- One of a pair that hangs a gondola under an inflated hull and lets it be moved fore and aft for trim.
- Datum: x = 0 at the rear end of a carrier tape on the belly. The tape is 404 mm long and 24 mm wide, and may be stitched before it goes on the hull.
- The belly's radius is 1,950 mm up to x = 321 and 680 mm ahead of that.
- The gondola grips the flap's inner face with a hook tape 120 mm long. The tape covers 5 to 14 mm from the skin, anywhere from x = 13 to 283.
- Load on each flap: 1.7 N down and 0.4 N lengthwise.
- It is peeled off and pressed on again at each packing.
- 400 a year.

A single folded edge would be peeled off its tape from one side. I give the flap ten feet, creased left and right in turn, so the pull stays over the middle of the tape.

It is cut flat by laser from 0.3 mm loop-faced cloth. The loops must face inward on both flaps of a pair, and the front end curves more than the rear, so one flap of each pair is cut with the loops up and the other with the loops down. At 390 mm it leaves 7 mm of tape free at each end. The web stands 16 mm off the skin, which covers the hook tape's 5 to 14 mm with 2 mm to spare at the edge.

The feet are 11 mm long, so a left and a right one together fit the 24 mm tape. Clips 3 mm wide and 2.5 mm high part them, at a pitch of 39 mm. Without the clips the folded edge could not follow the curved belly. Two rows of stitches hold the feet down.

CAD program (CadQuery, mm):

```python
"""Keel flap. Its feet are folded left and right in turn, and stitched flat on the carrier tape.

Drawn upside down, as if on the hull's crown: z = 0 is the hull's axis, and x = 178 is the brief's x = 0.
"""

import math
import cadquery as cq

NOSE_X = 985
HULL_ARCS = ((200, 30), (680, 79), (1950, 111), (900, 149))  # tangent arcs from the nose: radius, angle of the normal at the arc's end
PATCH = 0.15
FOLD_R = 1
KEEL_X = (575, 185)
KEEL_DEPTH = 16
KEEL = 0.3
KEEL_FEET, KEEL_FOOT, KEEL_CLIP = 10, 11, (3, 2.5)  # seam allowance, clipped into feet; width and height of a clip


def polar(radius, angle):
    return cq.Vector(radius * math.cos(math.radians(angle)), radius * math.sin(math.radians(angle)))


def hull_arcs():
    """Centre, radius, first and last angle of each arc of the meridian; x along the axis, y outward."""
    arcs, point, first = [], cq.Vector(NOSE_X, 0), 0
    for radius, last in HULL_ARCS:
        centre = point - polar(radius, first)
        arcs.append((centre, radius, first, last))
        point, first = centre + polar(radius, last), last
    return arcs


def normal_at(x):
    """Angle from the axis of the normal at station x."""
    for centre, radius, first, last in hull_arcs():
        if x >= centre.x + polar(radius, last).x:
            break
    return math.degrees(math.acos(min((x - centre.x) / radius, 1)))


def meridian_point(angle, lift=0):
    centre, radius = next(((c, r) for c, r, first, last in hull_arcs() if angle <= last), hull_arcs()[-1][:2])
    return centre + polar(radius + lift, angle)


def spans(front, rear):
    """The arcs between two angles."""
    return [(centre, radius, max(first, front), min(last, rear)) for centre, radius, first, last in hull_arcs() if first < rear and last > front]


def layer(front, rear, inner, outer):
    """Meridian section of a layer on the skin, between two angles of the normal."""
    start, turn = meridian_point(front, inner), meridian_point(rear, outer)
    section = cq.Workplane("XZ").moveTo(start.x, start.y)
    for centre, radius, first, last in spans(front, rear):
        section = section.threePointArc(centre + polar(radius + inner, (first + last) / 2), centre + polar(radius + inner, last))
    section = section.lineTo(turn.x, turn.y)
    for centre, radius, first, last in reversed(spans(front, rear)):
        section = section.threePointArc(centre + polar(radius + outer, (first + last) / 2), centre + polar(radius + outer, first))
    return section.close()


def on_skin(x, lift=0):
    """Frame on the crown at station x, about the hull's axis: z is the normal, x points forward."""
    angle = normal_at(x)
    point = meridian_point(angle, lift)
    return cq.Location(cq.Vector(point.x, 0, point.y), cq.Vector(0, 1, 0), 90 - angle)


KEEL_PITCH = (KEEL_X[0] - KEEL_X[1]) / KEEL_FEET
KEEL_FOOT_PLACES = [on_skin(KEEL_X[1] + (k + 0.5) * KEEL_PITCH, PATCH) for k in range(KEEL_FEET)]


def keel_web():
    return layer(*map(normal_at, KEEL_X), PATCH + KEEL_CLIP[1], KEEL_DEPTH)


foot = (
    cq.Workplane("XZ")
    .moveTo(-KEEL / 2, 2 * KEEL_CLIP[1])
    .lineTo(-KEEL / 2, FOLD_R + KEEL)
    .tangentArcPoint((FOLD_R + KEEL, -FOLD_R - KEEL))
    .lineTo(KEEL_FOOT, 0)
    .lineTo(KEEL_FOOT, KEEL)
    .lineTo(KEEL / 2 + FOLD_R, KEEL)
    .tangentArcPoint((-FOLD_R, FOLD_R))
    .lineTo(KEEL / 2, 2 * KEEL_CLIP[1])
    .close()
    .extrude((KEEL_PITCH - KEEL_CLIP[0]) / 2, both=True)
)

flap = keel_web().extrude(KEEL / 2, both=True)
for k, place in enumerate(KEEL_FOOT_PLACES):
    side = cq.Location(cq.Vector(0, 0, 0), cq.Vector(0, 0, 1), 90 if k % 2 else -90)
    flap = flap.union(cq.Workplane(obj=foot.val().moved(place * side)))

result = flap
```
